This is the fixed foot of a 1,330 kg robot arm. It stands on four milled seats at ±245 mm, with M20 threads at (±274, ±220) and (±220, ±274). On top, 174 mm up, sits the slewing reducer's fixed flange: 360 mm across, with twelve M16 threads facing down on a 300 mm circle, and a 10 mm dowel hole on the same circle, straight ahead of the axis. The reducer's case turns from 184 mm up. Allow 12 kN m of twist and 30 kN m of overturning.

Two cable trunks, 25 and 20 mm thick, enter through a 354 × 200 mm panel 500 mm behind the axis, centred 118 mm up, and rise through the middle. At the back, 274 mm from the axis, a stopper that swings 35° to either side, and whose tip hangs to 219 mm, must meet a fixed stop; parts turning above it clear 249 mm. A crane lifts the robot by this piece. We build 1,000 a year in a linty mill.

Flange seat, cable room, connector box and stop in one piece call for a casting. Ductile iron, sand-cast over cores, gives the stiffness and stands the knocks of the stop.

The deck under the reducer is 34 mm thick. Twelve M16 bolts at 120 kN hold 12 × 120 × 0.15 × 0.15 = 32 kN m by friction, against 12. They go in from below, so the 12 mm floor has a 420 mm hatch. Ribs on the diagonals lead the load towards the feet.

Underneath, only four feet of 116 mm are milled; the raw underside stays 7 mm clear. A funnel through the deck guides the trunks upwards. The stop is a wedge, its flanks sloped like the swung stopper, and ends at 246 mm, 3 mm under the turning parts. Four M20 threads take eyebolts.

CAD program (CadQuery, mm):

```python
"""Base."""

import math
import cadquery as cq

BASE_H = 180
TURRET_Z = 294  # turret's underside above the base's foot
DRAFT = 1.5
STOCK = 3  # on cast faces that are machined
LEAD_IN = 0.7
DOWEL_D, DOWEL_L = 10, 20
PITCH = {3: 0.5, 4: 0.7, 5: 0.8, 6: 1, 8: 1.25, 10: 1.5, 12: 1.75, 16: 2, 20: 2.5}
CLEAR = {3: 3.4, 4: 4.5, 5: 5.5, 6: 6.6, 8: 9, 10: 11, 12: 13.5, 16: 17.5, 20: 22}
FIXTURE_D = 6.5  # holes that hold a piece on the machine's table
UP = (0, 0, 1)
DOWN = (0, 0, -1)
LEFT = (0, 1, 0)
RIGHT = (0, -1, 0)
BACK = (-1, 0, 0)


def polar(radius, angle, centre=(0, 0)):
    return centre[0] + radius * math.cos(math.radians(angle)), centre[1] + radius * math.sin(math.radians(angle))


def circle_of(radius, count, start=0.0, centre=(0, 0)):
    return [polar(radius, start + 360 * k / count, centre) for k in range(count)]


def grid_of(dx, dy, centre=(0, 0)):
    return [(centre[0] + i * dx / 2, centre[1] + j * dy / 2) for i in (-1, 1) for j in (-1, 1)]


ORIGIN = (0, 0)


def revolved(points):
    """A half section of (radius, z), turned about z."""
    return cq.Workplane("XZ").polyline(points).close().revolve(360, (0, 0, 0), (0, 1, 0))


def cutter(at, way, points):
    """at: the middle of the mouth; way: out of the metal."""
    return revolved(points).val().moved(cq.Location(cq.Plane(at, normal=way)))


def face(at, way, d, height=STOCK + 0.5):
    """height: how much may stand above the face."""
    return cutter(at, way, [(0, 0), (d / 2, 0), (d / 2, height), (0, height)])


def bore(at, way, d, depth):
    return cutter(at, way, [(0, -depth), (d / 2, -depth), (d / 2, 1), (0, 1)])


def seat(at, way, d, depth):
    """A bore that fits."""
    r = d / 2
    return cutter(at, way, [(0, -depth), (r, -depth), (r, -LEAD_IN), (r + LEAD_IN, 0), (0, 0)])


def hole(at, way, d, depth):
    r = d / 2
    return cutter(at, way, [(0, -depth - 0.6 * r), (r, -depth), (r, 1), (0, 1)])


def tap(at, way, d, depth, drilled=0):
    pitch = PITCH[d]
    drilled = drilled or depth + math.ceil(3 * pitch)
    r, core = d / 2, (d - pitch) / 2
    points = [(0, -drilled - 0.6 * core), (core, -drilled), (core, -depth), (r, -depth), (r, 1), (0, 1)]
    return cutter(at, way, points)


def dowel_hole(at, way):
    return hole(at, way, DOWEL_D, DOWEL_L / 2 + 1)


def zero_hole(at, way):
    """One on each side of an axis: a mastering gauge's two pins enter both only at the axis's zero"""
    return hole(at, way, 6, 10)


def disc(centre, radius):
    return cq.Sketch().circle(radius).moved(cq.Location(cq.Vector(*centre, 0)))


def pad(centre, length, width, radius, angle=0):
    place = cq.Location(cq.Vector(*centre, 0), cq.Vector(0, 0, 1), angle)
    return cq.Sketch().rect(length, width).vertices().fillet(radius).moved(place)


def drafted(sketch, height, edge, draft):
    body = cq.Workplane("XY").placeSketch(sketch).extrude(height, taper=draft)
    if edge:
        body = body.faces(">Z").edges().fillet(edge)
    return body


def block(sketch, z0, z1, parting=None, edge=5, draft=DRAFT):
    """A sketch of the plan from z0 to z1, drafted both ways from the parting, with rounded edges."""
    parting = z0 if parting is None else min(max(parting, z0), z1)
    body = cq.Workplane("XY")
    if z1 > parting:
        body = body.union(drafted(sketch, z1 - parting, edge, draft))
    if z0 < parting:
        body = body.union(drafted(sketch, parting - z0, edge, draft).mirror("XY"))
    return body.translate((0, 0, parting))


J1_CASE_D = 450
J1_CARRIER_D = 360
J1_PILOT_H = 6
J1_CARRIER_BOLTS = circle_of(150, 12, 15)
J1_CARRIER_DOWEL = (150, 0)
STOPPER_SWING = 35
STOPPER_BLOCK_H = 45
ANVIL_X, ANVIL_TOP, ANVIL_W = -286, TURRET_Z - STOPPER_BLOCK_H - 3, 30
SPOT_FACE = 2
BASE_W, BASE_BACK, BASE_FOOT, BASE_DECK = 610, -500, 36, 140
BASE_FEET, BASE_FOOT_D, BASE_RELIEF = grid_of(490, 490), 116, 7  # the raw underside clears the pedestal
BASE_BOLTS = grid_of(548, 440) + grid_of(440, 548)
BOX_FLOOR, BULKHEAD_X, TRUNK_Z = 19, -252, 72  # the base has a cast floor, and a wall before the connector box
TRUNK_GLAND_SCREWS = grid_of(90, 36)
HATCH_D = 420
BASE_COVER_SCREWS = circle_of(222, 6, 30)
EYEBOLTS = grid_of(528, 528)
FORK_BRACKET_SCREWS = [(x, y, 128) for x, y in grid_of(210, 605.6)]  # M16, for the brackets that take a truck's forks
PANEL_Z = 118
PANEL_SCREWS = grid_of(332, 178) + [(0, 89), (0, -89)]
PANEL_MOUTH = (306, 150)
GASKET_W = 8
GASKET_REBATE = 4


def octagon(half, corner, radius):
    quarter = [(half, -corner), (half, corner), (corner, half), (-corner, half)]
    corners = [(s * x, s * y) for s in (1, -1) for x, y in quarter]
    return cq.Sketch().polygon(corners + corners[:1]).vertices().fillet(radius)


def anvil():
    """Its flanks lie as the stopper does when it is swung."""
    height = ANVIL_TOP - BASE_H + 10
    foot_w = ANVIL_W + 2 * height * math.tan(math.radians(STOPPER_SWING))
    foot = pad((ANVIL_X, 0), 2 * (-252 - ANVIL_X), foot_w, 4)
    top = pad((ANVIL_X, 0), 2 * (-254 - ANVIL_X), ANVIL_W, 4)
    return (
        cq.Workplane("XY", origin=(0, 0, ANVIL_TOP - height))
        .placeSketch(foot, top.moved(cq.Location(cq.Vector(0, 0, height))))
        .loft()
        .faces(">Z")
        .edges()
        .fillet(2)
    )


def base_skin():
    base = (
        block(pad(ORIGIN, BASE_W, BASE_W, 50), BASE_RELIEF, BASE_FOOT, edge=4)
        .union(block(octagon(BASE_W / 2 + 1, 136, 35), BASE_RELIEF, BASE_H - 14, edge=14))
        .union(block(disc(ORIGIN, J1_CASE_D / 2 - 10), BASE_H - 20, BASE_H + STOCK, edge=0))
        .union(block(pad((BASE_BACK + 96, 0), 208, 370, 14), BASE_RELIEF, 232, edge=10))  # connector box
        .union(block(pad((-290, 0), 100, 362, 14), BASE_RELIEF, BASE_H, edge=6))  # its step
        .union(anvil())
    )
    for foot in BASE_FEET:
        base = base.union(block(disc(foot, BASE_FOOT_D / 2), -STOCK, BASE_RELIEF, BASE_RELIEF, edge=0))
    return base


def base_rooms():
    funnel = [(0, BASE_DECK - 2), (76, BASE_DECK - 2), (47, BASE_H - 16), (45.5, BASE_H + 40), (0, BASE_H + 40)]
    middle = (
        block(octagon(286, 128, 25), BOX_FLOOR, BASE_DECK, BOX_FLOOR + 14, edge=10)
        .union(block(disc(ORIGIN, HATCH_D / 2), -30, BOX_FLOOR + 5, BASE_RELIEF, edge=0))
        .union(revolved(funnel))  # funnel of the trunks
    )
    for x, y, z in FORK_BRACKET_SCREWS:
        middle = middle.cut(block(pad((x, y), 36, 72, 10), z - 18, 160, 160, edge=6))
    middle = middle.cut(block(pad((BULKHEAD_X - 24, 0), 84, 228, 20), BASE_RELIEF, 160, edge=0))
    for angle in (45, 135, 225, 315):  # ribs
        middle = middle.cut(block(pad(polar(250, angle), 140, 18, 6, angle), 50, 160, 160, edge=4))

    trunk = cq.Workplane("YZ", origin=(BULKHEAD_X, 0, 0)).placeSketch(pad((0, TRUNK_Z), 72, 40, 18))
    box = (
        block(pad((-400, 0), 170, 334, 12), BOX_FLOOR, 214, edge=8)
        .union(block(pad((-330, 0), 60, 322, 12), BOX_FLOOR, BASE_H - 18, edge=8))
        .union(block(pad((BULKHEAD_X - 40, 0), 80, 196, 12), BOX_FLOOR, BASE_H - 26, edge=8, draft=0))
        .union(trunk.extrude(30, both=True))
        .union(cq.Workplane("XY").box(40, 400, 260).translate((BASE_BACK - 20, 0, PANEL_Z)))
    )
    for rim, depth in ((0, 30), (2 * GASKET_W, GASKET_REBATE)):
        mouth = pad((0, PANEL_Z), PANEL_MOUTH[0] + rim, PANEL_MOUTH[1] + rim, 10 + rim / 2)
        box = box.union(cq.Workplane("YZ", origin=(BASE_BACK, 0, 0)).placeSketch(mouth).extrude(depth))

    notches = [
        block(pad(polar(BASE_W / 2 + 12, angle), 42, 52, 5, angle), -20, 82, BASE_RELIEF, edge=2)
        for angle in (0, 90, 270)
    ]
    return [middle, box, *notches]


BASE_FACES = [
    *[face((*p, 0), DOWN, BASE_FOOT_D + 2, STOCK) for p in BASE_FEET],
    face((0, 0, BASE_H), UP, J1_CASE_D - 16),
]
BASE_SEATS = [seat((0, 0, BASE_H), UP, J1_CARRIER_D, J1_PILOT_H)]
BASE_BORES = [
    *[bore((*p, BASE_DECK), DOWN, 30, SPOT_FACE) for p in J1_CARRIER_BOLTS],
    *[bore((*p, BASE_FOOT), UP, 36, SPOT_FACE) for p in BASE_BOLTS],
    *[bore((*p, BASE_FOOT), UP, 44, SPOT_FACE) for p in EYEBOLTS],
]
BASE_HOLES = [
    *[hole((*p, BASE_H), UP, CLEAR[16], BASE_H - BASE_DECK + 2) for p in J1_CARRIER_BOLTS],
    dowel_hole((*J1_CARRIER_DOWEL, BASE_H - J1_PILOT_H), UP),
    *[hole((*p, BASE_FOOT), UP, CLEAR[20], BASE_FOOT + 5) for p in BASE_BOLTS],
    *[tap((*p, BASE_FOOT - SPOT_FACE), UP, 20, BASE_FOOT + 4) for p in EYEBOLTS],
    *[tap(p, LEFT if p[1] > 0 else RIGHT, 16, 22, 26) for p in FORK_BRACKET_SCREWS],
    *[tap((*p, BASE_RELIEF), DOWN, 5, BOX_FLOOR - BASE_RELIEF + 2) for p in BASE_COVER_SCREWS],
    *[hole((*p, BASE_FOOT), UP, FIXTURE_D, BASE_FOOT + 5) for p in grid_of(584, 390)],
    *[tap((BASE_BACK, y, PANEL_Z + z), BACK, 6, 10) for y, z in PANEL_SCREWS],
    *[tap((BULKHEAD_X, y, TRUNK_Z + z), BACK, 6, 12) for y, z in TRUNK_GLAND_SCREWS],
    zero_hole((0, -303, 120), RIGHT),
]

blank = base_skin()
for room in base_rooms():
    blank = blank.cut(room)

piece = blank.val()
for tools in (BASE_FACES, BASE_SEATS, BASE_BORES, BASE_HOLES):
    piece = piece.cut(*tools).clean()

result = cq.Workplane(obj=piece)
```
